Design the body of the wiring box on a welding robot's forearm; a flat lid closes it.

It is fixed for good, by one long side, to the forearm's steel tube, on a face that is flat for 138 mm across the tube. Inside sits a junction board of 90 × 110 mm, with fixing holes at 80 × 100. It stands on 10 mm posts, and its plugs reach 12 mm above it. One trunk cable and two bundles of leads come in through M20 glands; provide three spare entries. The gland nuts are 24 across flats and need a spanner. The leads must bend round to their plugs without being crushed.

The box rides on a moving arm among weld spatter, and people will lean on it. Inside it must stay free of sharp edges. We build 250 a year.

A five-sided tray folded from one blank needs no tooling at 250 a year. I use 3 mm S235: it folds easily, welds to the tube, and takes a fitter's weight.

The tray is 320 × 160 mm and 63 deep. Board, posts and plugs take about 24 mm of the 60 inside, which leaves 36 for leads to turn. Against the tube the 63 mm side lies well within the flat.

All six 20.5 mm gland holes are in the broad face, in two groups of three. Neighbours in a row stand 53 mm apart, so a spanner fits between. The board lies at the other end, just clear of the last lock nut.

Four holes take the posts to which the lid is screwed, so the rim needs no flange. Bends have a 3 mm inside radius, with reliefs at the corners. There the sides meet with a 0.5 mm gap and are welded up, reliefs included, against spatter.

The part in build123d (millimetres):

```python
"""Connection box."""

import math
from collections import namedtuple
from build123d import *

TRAY = (320, 160, 63)
TRAY_SHEET = 3
GLANDS_AT = [(-134, -52), (-81, -52), (-108, -4), (-28, -52), (25, -52), (-2, -4)]
POSTS_AT = [(x, y) for x in (-145, 145) for y in (-20, 60)]
BOARD = (90, 110, 1.6)
BOARD_AT = (85, 0)
Metric = namedtuple("Metric", "pitch clear head counterbore key spanner")
METRIC = {3: Metric(0.5, 3.4, 5.5, 6.5, 2.5, 5.5), 4: Metric(0.7, 4.5, 7, 8, 3, 7), 5: Metric(0.8, 5.5, 8.5, 9.5, 4, 8), 6: Metric(1, 6.6, 10, 11, 5, 10),
          8: Metric(1.25, 9, 13, 15, 6, 13), 10: Metric(1.5, 11, 16, 18, 8, 16), 12: Metric(1.75, 13.5, 18, 20, 10, 18), 14: Metric(2, 15.5, 21, 24, 12, 21),
          16: Metric(2, 17.5, 24, 26, 14, 24), 20: Metric(2.5, 22, 30, 33, 17, 30)}
FLIP = Rot(0, 180, 0)
FACING = {"+Z": Rot(0, 0, 0), "-Z": FLIP, "+X": Rot(0, 90, 0), "-X": Rot(0, -90, 0), "+Y": Rot(-90, 0, 0), "-Y": Rot(90, 0, 0)}


def tan(degrees):
    return math.tan(math.radians(degrees))


def on(side, level, points=((0, 0),)):
    """Places on a face that looks toward side; the points give the two other coordinates, in the order x, y, z."""
    k = "XYZ".index(side[1])
    return [Pos(*p[:k], level, *p[k:]) * FACING[side] for p in points]


Holes = namedtuple("Holes", "name places d depth through tap pitch thread reamed sink_d sink", defaults=(False, 0, 0, 0, False, 0, 0))


def drilled(name, places, d, depth, through=False, seat=(0, 0)):
    return Holes(name, places, d, depth, through, sink_d=seat[0], sink=seat[1])


def clearance(name, places, size, depth, sunk=0):
    return Holes(name, places, METRIC[size].clear, depth, True, sink_d=METRIC[size].counterbore if sunk else 0, sink=sunk)


def drill(*patterns):
    """Cuts patterns of holes into the part that is being built."""
    for h in patterns:
        mouth = (h.tap or h.d) / 2
        points = [(0, 1), *([(h.sink_d / 2, 1), (h.sink_d / 2, -h.sink), (mouth, -h.sink)] if h.sink else [(mouth, 1)])]
        if h.through:
            points += [(mouth, -h.depth - 0.5), (0, -h.depth - 0.5)]
        else:
            points += [(mouth, -h.thread), (h.d / 2, -h.thread)] * bool(h.tap) + [(h.d / 2, -h.depth), (0, -h.depth - h.d / 2 / tan(59) * (h.d <= 25))]
        cutter = Solid.revolve(Face(Wire.make_polygon([(r, 0, z) for r, z in points])), 360, Axis.Z)
        with Locations(*h.places):
            add(cutter, mode=Mode.SUBTRACT)


def outline(*corners, plane=Plane.XY):
    """A polygon of (x, y) or (x, y, edge): a positive edge is a chamfer, a negative one a radius."""
    with BuildSketch() as sketch:
        Polygon(*[c[:2] for c in corners], align=None)
        for x, y, edge in [c for c in corners if len(c) > 2 and c[2]]:
            corner = sketch.vertices().sort_by_distance((x, y, 0))[0]
            chamfer(corner, edge) if edge > 0 else fillet(corner, -edge)
    face = sketch.face()
    return plane.location * (face if face.normal_at().Z > 0 else -face)


def rectangle(x0, y0, x1, y1, radius=0, plane=Plane.XY):
    return outline((x0, y0, -radius), (x1, y0, -radius), (x1, y1, -radius), (x0, y1, -radius), plane=plane)


def bent_section(long, legs, sheet, radius, plane):
    """A channel whose web lies under y = 0 and whose legs hang down."""
    a, b = long / 2, long / 2 - sheet
    return outline((-a, -legs), (-b, -legs), (-b, -sheet, -radius), (b, -sheet, -radius), (b, -legs), (a, -legs), (a, 0, -radius - sheet), (-a, 0, -radius - sheet), plane=plane)


BOARD_HOLES_AT = [(x * (BOARD[0] / 2 - 5), y * (BOARD[1] / 2 - 5)) for x in (-1, 1) for y in (-1, 1)]
GLAND, TRAY_RADIUS, TRAY_RELIEF, TRAY_SEAM = 20, 3, 3, 0.5
TRAY_HOLES = [drilled("glands", on("+Z", 0, GLANDS_AT), GLAND + 0.5, TRAY_SHEET, through=True), clearance("lid posts", on("+Z", 0, POSTS_AT), 5, TRAY_SHEET),
              clearance("board posts", on("+Z", 0, [(BOARD_AT[0] + x, BOARD_AT[1] + y) for x, y in BOARD_HOLES_AT]), 3, TRAY_SHEET)]

corner = TRAY_SHEET + TRAY_RADIUS + TRAY_RELIEF
with BuildPart() as tray:
    extrude(bent_section(TRAY[0], TRAY[2], TRAY_SHEET, TRAY_RADIUS, Plane.XZ), TRAY[1] / 2 - corner, both=True)
    extrude(bent_section(TRAY[1], TRAY[2], TRAY_SHEET, TRAY_RADIUS, Plane.YZ), TRAY[0] / 2 - corner, both=True)
    x, y = TRAY[0] / 2, TRAY[1] / 2
    for turn in (Rot(0, 0, 0), Rot(0, 0, 180)):  # under the bends the sides meet, and are welded up with the reliefs
        for side in (rectangle(-x, y - TRAY_SHEET, x, y), rectangle(x - TRAY_SHEET, TRAY_SEAM + TRAY_SHEET - y, x, y - TRAY_SHEET - TRAY_SEAM)):
            extrude(turn * Pos(0, 0, -TRAY[2]) * side, TRAY[2] - corner)
    drill(*TRAY_HOLES)

result = tray.part
```
